Design the plate that carries the pusher motor of a foam model airplane. From the motor's axis: the motor's base is 27.8 mm across, with M3 holes on pitch circles of 16 and 19 mm, crossed at 45 degrees to the vertical, and three 5 mm air holes at 10.5 mm radius, above and at both sides. Three 1.8 mm wires reach the base's rim from below and in front.

Two tenons of the wing-screw plate, 5 wide and 3 high, arrive from the front at 13 mm to each side and 11.8 mm below the axis, and are 3 mm long. Above the axis the plate stands in a hollow of 17 mm radius. Below it the body can be slotted up to 20 mm sideways and 25 mm down. Thrust is 5.5 N forward and peak torque 0.085 N m, with cooling air flowing from the front; 10,000 a year.

Flat work with several small openings suits laser-cut plywood, here 3 mm thick so that the tenons end flush. The upper part is a disc of 16.5 mm radius, which clears the hollow by 0.5 mm.

Below the axis the disc grows into a square foot, 38 mm wide and 23 mm deep with cut corners. In its slot the foot can't turn: 85 N mm over 38 mm is only 2.2 N at its edges. The tenon slots are 5.2 x 3.2 mm, with room for glue, and lie just outside the motor's base.

Four 3.4 mm holes take the motor's screws. Three 5 mm holes line up with those in the base, so the air goes on into the windings. A notch 9 mm wide, open at the foot's lower edge, starts 14 mm below the axis, just past the base's rim. The wires are laid in rather than threaded. There is also a 7 mm hole in the centre.

The model, in OpenSCAD:

```openscad
// Firewall. Its origin is on the motor's axis; +y points down in the airplane. The motor's wires are laid into the notch in its foot.

$fn = 96;

GLUE = 0.1;                      // room for glue
THICK_PLY = 3;
STAY_TENON_X = [10.5, 15.5];
COWL_R = 17;
FOOT = [[19, 1.5], [19, 16], [12, 23]];  // the firewall's square foot: half width, depth below the motor's axis
DUCT_R = 10.5;                   // three holes that lead the pod's air into the motor
DUCT_D = 5;
PHASE_HALF = 4.5;                // the way of the motor's wires, below the rim of its base
PHASE_DOWN = [14, 21.5];
PHASE_ROUND = 1.5;
SCREW_Z = 76.1;
CUP_FLOOR = 1.2;
SLEEVE_H = 7.2;
SPACER_L = 12;
MOTOR_Z = 66;
MOTOR_HOLES = [[16, 45], [19, 135], [16, 225], [19, 315]];  // pitch and angle: the 16 x 19 M3 motor cross
SPACER_Z = SCREW_Z - CUP_FLOOR - SLEEVE_H - SPACER_L;
NUT_PLATE_Z = SPACER_Z - THICK_PLY;
MOTOR_POINTS = [for (h = MOTOR_HOLES) h[0] / 2 * [cos(h[1]), sin(h[1])]];
DUCT_POINTS = [[DUCT_R, 0], [0, -DUCT_R], [-DUCT_R, 0]];

module outline() {
    circle(r = COWL_R - 0.5);
    polygon(concat(FOOT, [for (i = [len(FOOT) - 1 : -1 : 0]) [-FOOT[i][0], FOOT[i][1]]]));
}

module stay_slot() {
    square([STAY_TENON_X[1] - STAY_TENON_X[0] + 2 * GLUE, THICK_PLY + 2 * GLUE], center = true);
}

module phase_notch() {
    translate([-PHASE_HALF, PHASE_DOWN[0]])
        offset(r = PHASE_ROUND)
            offset(delta = -PHASE_ROUND)
                square([2 * PHASE_HALF, FOOT[2][1]]);
}

linear_extrude(height = THICK_PLY)
    difference() {
        outline();
        circle(r = 3.5);
        for (pt = MOTOR_POINTS)
            translate(pt) circle(r = 1.7);
        for (pt = DUCT_POINTS)
            translate(pt) circle(d = DUCT_D);
        for (s = [1, -1])
            translate([s * (STAY_TENON_X[0] + STAY_TENON_X[1]) / 2, MOTOR_Z - NUT_PLATE_Z - THICK_PLY / 2])
                stay_slot();
        phase_notch();
    }
```
